The rear of a small robot rides on a sprung plunger, and this part guides it upright. Datum is the upper face of a 6 mm acrylic platform, on the plunger's axis. The platform has a 22 mm hole there, and M3 screws come up through it 15.5 mm to either side, reaching 5 mm above the face.

The plunger's body is 17.9 mm across, and its tip rests on the floor, 17 mm below the datum. At rest its shoulder stands 3 mm above the datum, and a 7.8 mm stem goes on up. A clip on the stem, 12 mm across, has its lower face at 27 mm. The plunger must stop after rising 7 mm and after dropping 2 mm. A spring of 11 mm outside diameter stands on the shoulder and needs 18 mm of length at rest.

Floor edges push the tip sideways with up to 17 N. A battery cradle begins 20 mm from the axis. We build one a year.

Every working surface is round about one axis, so I turn the guide from 6061 bar and bore it in steps. An 18 mm bore guides the body with 0.1 mm of play, and an 8 mm hole in the roof guides the stem. With these bearings nearly 30 mm apart, 17 N at the tip puts only about 7 N on the stem.

The large bore ends 10 mm above the datum, where the shoulder meets it after 7 mm of rise. A 12 mm bore above it houses the spring up to 21 mm, which gives its 18 mm. The roof is 4 mm thick, so the top lies at 25 mm and stops the clip after 2 mm of drop.

A 21.7 mm pilot reaches 5.5 mm into the platform, just short of its underside. The 38 mm flange clears the cradle by 1 mm; its 5 mm thickness takes two M3 threads.

The part in build123d (millimetres):

```python
"""Skid guide."""

from build123d import *

DECK_T = 6
CLEARANCE, STOREY = 11, 51
DECK_Z = [CLEARANCE + k * (DECK_T + STOREY) for k in range(3)]  # undersides
LOWER, UPPER, ROOF = (z + DECK_T for z in DECK_Z)  # upper faces
SKID_RISE = 7
PLUNGER_H = 20
GUIDE_D, GUIDE_T, GUIDE_BOSS_D, GUIDE_H = 38, 5, 22, 25
GUIDE_BORE, GUIDE_SPRING_D, GUIDE_STEM_D, GUIDE_ROOF = 18, 12, 8, 4
GUIDE_PILOT_D = 21.7
GUIDE_PILOT_H = 5.5
GUIDE_CHAMFER = 0.4
GUIDE_HOLES = [(x, 0) for x in (-15.5, 15.5)]  # tapped M3
GUIDE_STEP = PLUNGER_H + SKID_RISE - LOWER  # above the platform, where it ends the rise; PLUNGER_H and LOWER count from the floor
ON, UNDER = (Align.CENTER, Align.CENTER, Align.MIN), (Align.CENTER, Align.CENTER, Align.MAX)
FLIP = Rot(180, 0, 0)

with BuildPart() as guide:
    Cylinder(GUIDE_D / 2, GUIDE_T, align=ON)
    Cylinder(GUIDE_BOSS_D / 2, GUIDE_H, align=ON)
    Cylinder(GUIDE_PILOT_D / 2, GUIDE_PILOT_H, align=UNDER)
    chamfer(guide.edges().group_by(Axis.Z)[-1], GUIDE_CHAMFER)
    with Locations(Pos(0, 0, -GUIDE_PILOT_H) * FLIP):
        Hole(GUIDE_BORE / 2, GUIDE_PILOT_H + GUIDE_STEP)
        CounterBoreHole(GUIDE_STEM_D / 2, GUIDE_SPRING_D / 2, GUIDE_PILOT_H + GUIDE_H - GUIDE_ROOF)
    chamfer(guide.edges().group_by(Axis.Z)[0], GUIDE_CHAMFER)
    with Locations(*GUIDE_HOLES):
        Hole(3 / 2)

result = guide.part
```
